This part hangs one wheel's gear motor under the chassis of a small indoor stage robot; four are needed a year. Take the datum on the motor's axis, in the gearbox's front face. The gearbox is 37 mm across and 22 long, with a 34.5 mm can behind it, a 12 mm boss, and four M3 threads on a 28 mm circle at 45° to upright. The chassis plate's underside lies 23 mm above the axis, with M3 clearance holes 8 mm to each side, 9 and 25 mm behind the face. A coupling starts 7 mm in front of the face, and the floor is 30 mm below the axis; taped cables on it are 6 mm high. At worst the wheel pushes up with 23 N, 27 mm in front of the face, and sideways with 18 N at the floor, while the motor gives 0.49 N m.

The face and the plate stand at right angles, so one bend joins them. I laser-cut 2 mm 5052-H32, which bends at a 2 mm inner radius without cracking.

The upright leg lies in front of the gearbox and is 40 mm wide, a little more than the motor. It has a 12.4 mm hole for the boss and four 3.4 mm holes. It ends 17 mm below the axis, so the gearbox stays the lowest point. Leg and screw heads take under 4 mm in front of the face, so the coupling turns free.

The top leg runs back 32 mm over the motor. Its underside clears the gearbox by 21 − 18.5 = 2.5 mm, where loose nuts would be hard to hold, so four 4.2 mm holes take clinch nuts and the screws come from above.

The worst moment at the front pair of holes is 23 × 36 + 18 × 52 = 1,760 N mm. There 31.6 mm of width is left, which gives about 85 MPa, under half of the yield.

CAD program (CadQuery, mm):

```python
"""Motor bracket. The origin is on the axle, in the gearbox's face; y is up."""

import math
import cadquery as cq

BOTH = (-1, 1)
M3_CLEAR = 3.4
CLINCH_HOLE = 4.2  # M3 self-clinching nuts and standoffs
CORNERS = [(1, 1), (1, -1), (-1, 1), (-1, -1)]
WHEEL_D = 60
MOTOR_RING = 28
MOTOR_BOSS = 12
MOTOR_HOLES = [(x * MOTOR_RING / math.sqrt(8), y * MOTOR_RING / math.sqrt(8)) for x, y in CORNERS]
SHEET, BEND_R = 2, 2
CHASSIS_Z = 53
BRACKET_W, BRACKET_DROP, BRACKET_REACH = 40, 17, 32
BRACKET_TOP = CHASSIS_Z - WHEEL_D / 2
BRACKET_HOLES = [(x * 8, back) for x in BOTH for back in (9, 25)]
BRACKET_SECTION = [
    (-BRACKET_DROP, 0),
    (BRACKET_TOP - SHEET, 0),
    (BRACKET_TOP - SHEET, -BRACKET_REACH),
    (BRACKET_TOP, -BRACKET_REACH),
    (BRACKET_TOP, SHEET),
    (-BRACKET_DROP, SHEET),
]

bracket = (
    cq.Workplane("YZ")
    .polyline(BRACKET_SECTION)
    .close()
    .extrude(BRACKET_W / 2, both=True)
    .edges(cq.selectors.NearestToPointSelector((0, BRACKET_TOP - SHEET, 0)))
    .fillet(BEND_R)
    .edges(cq.selectors.NearestToPointSelector((0, BRACKET_TOP, SHEET)))
    .fillet(BEND_R + SHEET)
    .edges("|Z and <Y")
    .fillet(5)
    .edges("|Y and <Z")
    .fillet(5)
)

bracket = (
    bracket.copyWorkplane(cq.Workplane("XY", origin=(0, 0, SHEET)))
    .pushPoints([(0, 0)])
    .hole(MOTOR_BOSS + 0.4, SHEET)
    .pushPoints(MOTOR_HOLES)  # face of a 37 mm gearbox
    .hole(M3_CLEAR, SHEET)
    .copyWorkplane(cq.Workplane("ZX", origin=(0, BRACKET_TOP, 0)))
    .pushPoints([(-back, x) for x, back in BRACKET_HOLES])
    .hole(CLINCH_HOLE, SHEET)
)

result = bracket
```
